- The release button on the front of a drive tray, pressed by one finger.
- Datum: x rearwards, as in the tray; y and z from the button's centre.
- Bezel pocket: 11.4 x 10 at its floor, x = 10.3, widening 0.6° a side to its mouth at x = -2.5. Each side wall, outer face y = ±7, has an opening from x = 6.0 to 10.3, 4.1 high.
- Catch foot: face at x = 1.0, z = 1.55 to 1.75. It must be pushed back by up to 2.3, and springs the button back.
- During fitting, the foot hangs forward and higher, and must be picked up.
- A screw head of 5.7 diameter at z = -2 starts at x = 4.8, with a socket 7.3 across behind it.
- 4 N in use, 50 N at worst.
- Indoors. 300,000 a year.

The screw fills the middle of the pocket, so behind a short cap only two side legs run on. PC-ABS suits the snap and the visible face; the part is moulded with its core from behind.

Runners 1.4 mm square on the four corners guide it with 0.07 mm of play at the pocket's floor. They keep the cap from tilting when pressed off-centre.

A barb on each leg stands out to y = 6.3, 0.6 mm into the wall's opening, and keeps the button in. The legs end at x = 8.0, so after 2.3 mm they stand on the pocket's floor. A 50 N push goes there and not into the catch. Their tips are thinned, to pass the socket while they are bent in.

A central rib ends at x = 1.0, against the foot. It runs up to the cap's top wall, so that it meets the hanging foot as the button is snapped in. A dish of 5.8 mm marks the place for the finger.

The part in FreeCAD (millimetres):

```python
"""Button."""

import math

import FreeCAD as App
import Part
from FreeCAD import Vector

DRAFT = 0.6
BEZEL_Y = 7
WALL = 1.2
BACK = 11.5
FLOOR = BACK - WALL
POCKET_X = -2.5
POCKET_H = 10
CHANNEL_HALF = BEZEL_Y - WALL - 0.1
CHIN_X = -4
FOOT_X = (1, 3.2)
BUTTON_WALL, BUTTON_BACK, DISH_D, STROKE = 1.3, 0, 5.8, 2.3
BARB_L, BARB_Y, BARB_H = 2, 6.3, 3.6
BARB_X = FLOOR - STROKE - BARB_L  # pressed, the button's legs stand on the bezel's floor
GUIDE_X, GUIDE_W, GUIDE_PLAY = (POCKET_X + 0.3, BARB_X + BARB_L - 0.6), 1.4, 0.07  # runners on the button's corners slide in the pocket, which widens from this play at its floor
BUTTON_Y, BUTTON_H = CHANNEL_HALF - GUIDE_PLAY, POCKET_H - 2 * GUIDE_PLAY  # over the runners

inner, end = BUTTON_Y - BUTTON_WALL, BARB_X + BARB_L
slope = math.tan(math.radians(DRAFT))


def rectangle(x, w, h):
    return Part.makePolygon([
        Vector(x, -w / 2, -h / 2), Vector(x, w / 2, -h / 2),
        Vector(x, w / 2, h / 2), Vector(x, -w / 2, h / 2), Vector(x, -w / 2, -h / 2),
    ])


# a wedge tapers along Y, so it is turned to lie along X
y, z, d = BUTTON_Y - 0.1, BUTTON_H / 2, (end - CHIN_X) * slope
button = Part.makeWedge(
    -y + d, CHIN_X, -z + d, -z, -y,
    y - d, end, z - d, z, y,
).rotated(Vector(0, 0, 0), Vector(0, 0, 1), -90)
button = button.makeFillet(1.8, [
    e for e in button.Edges
    if e.CenterOfMass.x < CHIN_X + 0.01 and abs(e.CenterOfMass.y) > 1
])

# the cap's top front edge is bevelled
bevel = Part.Face(Part.makePolygon([
    Vector(CHIN_X, -BUTTON_Y, BUTTON_H / 2 - 1),
    Vector(CHIN_X + 1.5, -BUTTON_Y, BUTTON_H / 2),
    Vector(CHIN_X, -BUTTON_Y, BUTTON_H / 2),
    Vector(CHIN_X, -BUTTON_Y, BUTTON_H / 2 - 1),
])).extrude(Vector(0, 2 * BUTTON_Y, 0))
button = button.cut(bevel)

# the runners
runners = [
    Part.makeBox(end - GUIDE_X[0], GUIDE_W, GUIDE_W, Vector(GUIDE_X[0], y, z))
    for y in (-BUTTON_Y, BUTTON_Y - GUIDE_W)
    for z in (-BUTTON_H / 2, BUTTON_H / 2 - GUIDE_W)
]
button = button.multiFuse(runners)

core_w, core_h, core_l = 2 * inner - 0.2, BUTTON_H - 2 * BUTTON_WALL - 0.2, end - CHIN_X
spread = 2 * core_l * slope
core_x = CHIN_X + 1.6
core = Part.makeLoft([
    rectangle(core_x, core_w, core_h),
    rectangle(core_x + core_l, core_w + spread, core_h + spread),
], True, True)
core = core.makeFillet(0.7, [e for e in core.Edges if e.CenterOfMass.x < core_x + core_l - 0.01])
button = button.cut(core)

# behind the cap only the two sides run on, as legs; their tips are thinned, to pass the screw's socket while they are bent in
gap = Part.Face(Part.makePolygon([
    Vector(x, y, -BUTTON_H) for x, y in [
        (BUTTON_BACK, -inner), (GUIDE_X[1], -inner - 0.1), (end, -inner - 0.25),
        (end, inner + 0.25), (GUIDE_X[1], inner + 0.1), (BUTTON_BACK, inner),
        (BUTTON_BACK, -inner),
    ]
])).extrude(Vector(0, 0, 2 * BUTTON_H))
button = button.cut(gap)

for z in (BARB_H / 2, -BUTTON_H):
    tip = Part.makeBox(
        end - GUIDE_X[1], 2 * BARB_Y, BUTTON_H - BARB_H / 2,
        Vector(GUIDE_X[1], -BARB_Y, z),
    )
    button = button.cut(tip)

# the barbs
barb = Part.Face(Part.makePolygon([
    Vector(x, y, -BARB_H / 2) for x, y in [
        (BARB_X, inner + 0.5), (end, inner + 0.5), (end, BUTTON_Y),
        (BARB_X + 0.4, BARB_Y), (BARB_X, BARB_Y), (BARB_X, inner + 0.5),
    ]
])).extrude(Vector(0, 0, BARB_H))
button = button.fuse(barb).fuse(barb.mirror(Vector(0, 0, 0), Vector(0, 1, 0)))

# the rib that pushes the catch runs up to the wall, to pick up the foot as the button is snapped in
rib_top = BUTTON_H / 2 - BUTTON_WALL
d = (FOOT_X[0] - CHIN_X - 1) * slope
rib = Part.makeWedge(
    -0.6, CHIN_X + 1, -1, -1 + d, -0.6 + d,
    0.6, FOOT_X[0], rib_top, rib_top - d, 0.6 - d,
).rotated(Vector(0, 0, 0), Vector(0, 0, 1), -90)
button = button.fuse(rib)

dish = Part.makeCone(DISH_D / 2, DISH_D / 2 - 0.3, 0.3, Vector(CHIN_X, 0, 0), Vector(1, 0, 0))
button = button.cut(dish)

result = button.removeSplitter()
Part.show(result)
```
